Rain falls first on this panel, which roofs the front of a patrol robot's body between two hinged covers. Both sides are alike; mm from the floor between the axles, x across, y backward, z up.
- Its neighbours' edges run through (±127, −447, 583), (±245, −326, 617), (±192, −122, 674) and (±116, −68, 731).
- In front it closes an opening in the nose, 186 wide at z 583 and 138 at z 550, in a plane that leans back by 8°.
- A small plate lies behind that closure and shows through a window 130 wide at z 556 and 158 at z 575.
- Two aerials stand on it at x 0, y −287 and −180. Each has an M16 stud and a nut below; the heavier weighs 0.33 kg.
- Neighbouring panels are 2 mm aluminium.
- One per robot, 40 a year.

The edges describe a gentle slope of 16°, a steeper step of 47° and a closure that turns down into the nose. Three separate plates would put two seams across the wettest part of the body. One laser-cut blank with two bends has none there.

The sheet is 2 mm 5052-H32, like its neighbours, so the edge welds join equal thicknesses. The bends have a 3 mm inner radius. The front tongue is 1 mm narrower a side than the nose's opening at the top, so that it drops in before welding; its lower corners are rounded to 6 mm.

Both aerial holes are 16.5 mm, square to the slope, so the nuts seat flat. The tongue's window is cut in the same laser pass. The deck is powder coated after the body is welded.

The part in build123d (millimetres):

```python
"""Front deck."""

import math
from build123d import *

X, Y, Z = Vector(1, 0, 0), Vector(0, 1, 0), Vector(0, 0, 1)
SKIN = 2
SEAL_T = 3
NOSE_TOP = (127, -447, 583)
NOSE_CREASE = (183, -469, 423)
CHEEK_END = (310, -324, 494)
STEP_FOOT = (0, -122, 674)
STEP_TOP = (0, -69, 730)
RISER_Y = -66
COVER_FRONT = (325, -292, 572)
COVER_REAR = (337, 366, 630)
COVER_TOP = (102, -67, 747)
INSERT_NOTCH = (93, 69, 550)
INSERT_RECESS = [(65, 556), (79, 575)]
DOME_Y = -287
STUB_Y = -180


def through(a, b, c, out):
    """The plane through three points, facing the side of out."""
    n = (Vector(b) - Vector(a)).cross(Vector(c) - Vector(a)).normalized()
    return Plane(a, z_dir=n if n.dot(Vector(out)) > 0 else -n)


def across(a, b, out):
    """The plane that runs across the robot through two points."""
    return through(a, b, Vector(a) + X, out)


def level(z, way=1):
    return Plane((0, 0, z), x_dir=X, z_dir=Z * way)


def station(y, way=1):
    return Plane((0, y, 0), x_dir=X, z_dir=Y * way)


def beam(x, way=1):
    return Plane((x, 0, 0), x_dir=Y, z_dir=X * way)


def other(item):
    """A point or plane on the robot's other side."""
    if isinstance(item, Plane):
        return Plane(other(item.origin), z_dir=other(item.z_dir))
    v = Vector(item)
    return Vector(-v.X, v.Y, v.Z)


def meet(p, q, r):
    a, b, c = p.z_dir, q.z_dir, r.z_dir
    return (b.cross(c) * a.dot(p.origin) + c.cross(a) * b.dot(q.origin) + a.cross(b) * c.dot(r.origin)) / a.dot(b.cross(c))


def both(half):
    """A whole outline from its left half."""
    return [*half, *(other(p) for p in reversed(half))]


def on(plane, x=0, y=None, z=None):
    """The point of a plane at x and y, or at x and z."""
    return meet(plane, beam(x), station(y) if z is None else level(z))


def outline(points, radii=0):
    """A flat face through corners, each rounded by its radius."""
    points = [Vector(p) for p in points]
    radii = radii if isinstance(radii, (list, tuple)) else [radii] * len(points)
    turns = []
    for k, (p, r) in enumerate(zip(points, radii)):
        a, b = (points[k - 1] - p).normalized(), (points[(k + 1) % len(points)] - p).normalized()
        half = math.radians(a.get_angle(b)) / 2
        turns.append((p + a * (r / math.tan(half)), p + (a + b).normalized() * (r / math.sin(half) - r), p + b * (r / math.tan(half))) if r else (p,))
    edges = []
    for turn, after in zip(turns, turns[1:] + turns[:1]):
        edges += [Edge.make_three_point_arc(*turn)] * (len(turn) > 1) if len(turn) > 1 else []
        if (turn[-1] - after[0]).length > 1e-6:
            edges.append(Edge.make_line(turn[-1], after[0]))
    return Face(Wire(edges))


def slab(plane, points, thick, radii=0):
    return Solid.extrude(outline(points, radii), plane.z_dir * thick)


def rod(at, way, d, length):
    return Solid.make_cylinder(d / 2, length, Plane(Vector(at), z_dir=Vector(way)))


def pierce(plane, points, d, reach=6):
    """Round holes through a sheet, square to its plane."""
    add([rod(Vector(p) - plane.z_dir * reach / 2, plane.z_dir, d, reach * 1.5) for p in points], mode=Mode.SUBTRACT)


def window(plane, points, radii, reach=6):
    add(slab(plane, [Vector(p) - plane.z_dir * reach / 2 for p in points], reach * 1.5, radii), mode=Mode.SUBTRACT)


def fold(thick, radius, *facets):
    """A folded sheet. Each facet is (plane, corners[, corner radii]) and grows outward by thick; one that shares an edge with an earlier one is bent from it."""
    faces, bends = [outline(*f[1:]) for f in facets], []

    def edges(points):
        points = [Vector(p) for p in points]
        return list(zip(points, points[1:] + points[:1]))

    def inward(k, start, way):
        plane, points = facets[k][:2]
        area = sum((a.cross(b).dot(plane.z_dir) for a, b in edges(points)))
        return plane.z_dir.cross(way) * math.copysign(1, area)

    def span(k, start, way, into, depth, middle):
        cuts = sorted(((a + (b - a) * ((depth - u) / (v - u)) - start).dot(way) for a, b in edges(facets[k][1]) for u, v in [((a - start).dot(into), (b - start).dot(into))] if (u < depth) != (v < depth)))
        return next(pair for pair in zip(cuts[::2], cuts[1::2]) if pair[0] < middle < pair[1])

    for child in range(1, len(facets)):
        parent, (a, b), (c, d) = next((k, mine, theirs) for k in range(child) for mine in edges(facets[child][1]) for theirs in edges(facets[k][1])
                                      if all((p - theirs[0]).cross((theirs[1] - theirs[0]).normalized()).length < 1e-4 for p in mine)
                                      and 0 < ((mine[0] + mine[1]) / 2 - theirs[0]).dot(theirs[1] - theirs[0]) < (theirs[1] - theirs[0]).length ** 2)
        way, normal = (b - a).normalized(), facets[parent][0].z_dir
        into = {child: inward(child, a, way), parent: inward(parent, c, (d - c).normalized())}
        angle = normal.get_angle(facets[child][0].z_dir)
        convex = into[child].dot(normal) < 0
        back = (radius if convex else radius + thick) * math.tan(math.radians(angle) / 2)
        spans = [span(k, a, way, into[k], back, (b - a).length / 2) for k in into]
        low, high = max(s[0] for s in spans), min(s[1] for s in spans)
        for k, ends in ((child, (0, (b - a).length)), (parent, sorted((p - a).dot(way) for p in (c, d)))):
            patch = lambda s0, s1, deep: outline([a + way * s + into[k] * w for s, w in ((s0, -0.01), (s1, -0.01), (s1, deep), (s0, deep))])
            goes_on = [ends[0] < min(low, 0) - 2 * thick, ends[1] > max(high, (b - a).length) + 2 * thick]
            cuts = [patch(low if goes_on[0] else ends[0] - 4 * back, high if goes_on[1] else ends[1] + 4 * back, back)]
            cuts += [patch(s, s + thick, back + thick) for s, needed in zip((low - thick, high), goes_on) if needed]  # bend reliefs
            faces[k] = max(faces[k].cut(*cuts).faces(), key=lambda f: f.area)
        edge = a + into[parent] * back
        axis = Axis(edge + normal * (-radius if convex else radius + thick), normal.cross(into[parent]) * (-1 if convex else 1))
        bends.append(Solid.revolve(outline([edge + way * s + normal * w for s, w in ((low, 0), (high, 0), (high, thick), (low, thick))]), angle, axis))
    flats = [Solid.extrude(face, f[0].z_dir * thick) for face, f in zip(faces, facets)]
    return flats[0].fuse(*flats[1:], *bends, tol=1e-5).clean()


NOSE = across(NOSE_TOP, NOSE_CREASE, -Y)
CHEEK = through(NOSE_TOP, NOSE_CREASE, CHEEK_END, X)
FRONT_DECK = across(NOSE_TOP, STEP_FOOT, Z)
STEP = across(STEP_FOOT, STEP_TOP, Z)
RISER = station(RISER_Y, -1)
COVER = through(COVER_FRONT, COVER_REAR, COVER_TOP, Z)
UNDER = COVER.offset(-SEAL_T - SKIN)

mouth, end, z = INSERT_NOTCH
fold_line = meet(FRONT_DECK, STEP, UNDER)
with BuildPart() as deck:
    add(fold(SKIN, 3, (FRONT_DECK, both([Vector(NOSE_TOP), meet(CHEEK, FRONT_DECK, UNDER), fold_line])),
             (STEP, both([fold_line, meet(STEP, UNDER, RISER.offset(SKIN))])),
             (NOSE, both([on(NOSE, mouth - 1, z=NOSE_TOP[2]), on(NOSE, end - 0.4, z=z + 0.8)]), [0, 6, 6, 0])))
    pierce(FRONT_DECK, [on(FRONT_DECK, 0, DOME_Y), on(FRONT_DECK, 0, STUB_Y)], 16.5)
    window(NOSE, both([on(NOSE, x, z=z) for x, z in INSERT_RECESS]), 2)

result = deck.part
```
